A light filter in our microscope slides in and out on a polished steel rod. This note is about the finger grip on the rod's outer end.

Take the outer face of the rod's guide bush as datum, z outward along the rod. The rod is 4.96 mm in diameter with a 0.3 mm chamfer, and with the filter fully in it ends at z 12. In that position the grip must meet the bush's face, which is 11.5 mm across, and so stop the travel. From there the rod pulls out by 28 mm.

An O-ring brakes the rod with a few newtons; allow for a careless pull of 20 N. The grip goes on last, from outside, and is not taken off again. It should be black and stand wiping with alcohol. We build 200 a year.

The grip also serves as the inner stop, so its end face has to sit squarely on the bush. I turn it from black acetal. It needs no paint, is quiet against the metal bush and is elastic enough for a plain press fit.

The blind bore is 4.9 mm and 12 mm deep, the whole length of rod that stands out. Pressing it on stretches the bore by 0.06 / 4.96 = 1.2 %. Over 12 mm of length that grips far harder than a 20 N pull, even after the plastic has relaxed. A set screw would add a part and a sharp edge.

The body is 11 mm in diameter, just inside the bush's 11.5 mm rim, so no edge overhangs when it is pushed in. It steps down to 9 mm near the end, and the total length of 17 mm gives two fingers a hold. The outer edge is rounded by 1.5 mm.

CAD program (build123d, mm):

```python
"""Filter knob. z points outward along the rod; the bush's outer face, z 0 in the note, lies at z = 15 here."""

from build123d import *

HERE = Location()


def outline(*corners):
    """A polygon through (u, v); a third number rounds that corner."""
    with BuildSketch() as sketch:
        with BuildLine():
            Polyline(*[corner[:2] for corner in corners], close=True)
        make_face()
        for corner in corners:
            if len(corner) == 3:
                fillet(sketch.vertices().sort_by_distance((*corner[:2], 0))[0], corner[2])
    return sketch.sketch


def turned(*profile, mode=Mode.ADD, at=HERE):
    """Revolves a profile of (diameter, z) about z."""
    section = outline(*[(corner[0] / 2, *corner[1:]) for corner in profile])
    revolve(at * Plane.XZ.location * section, Axis(at.position, Plane(at).z_dir), mode=mode)


with BuildPart() as knob:
    turned((4.9, 15), (11, 15), (11, 26), (9, 27), (9, 32, 1.5), (0, 32), (0, 27), (4.9, 27))

result = knob.part
```
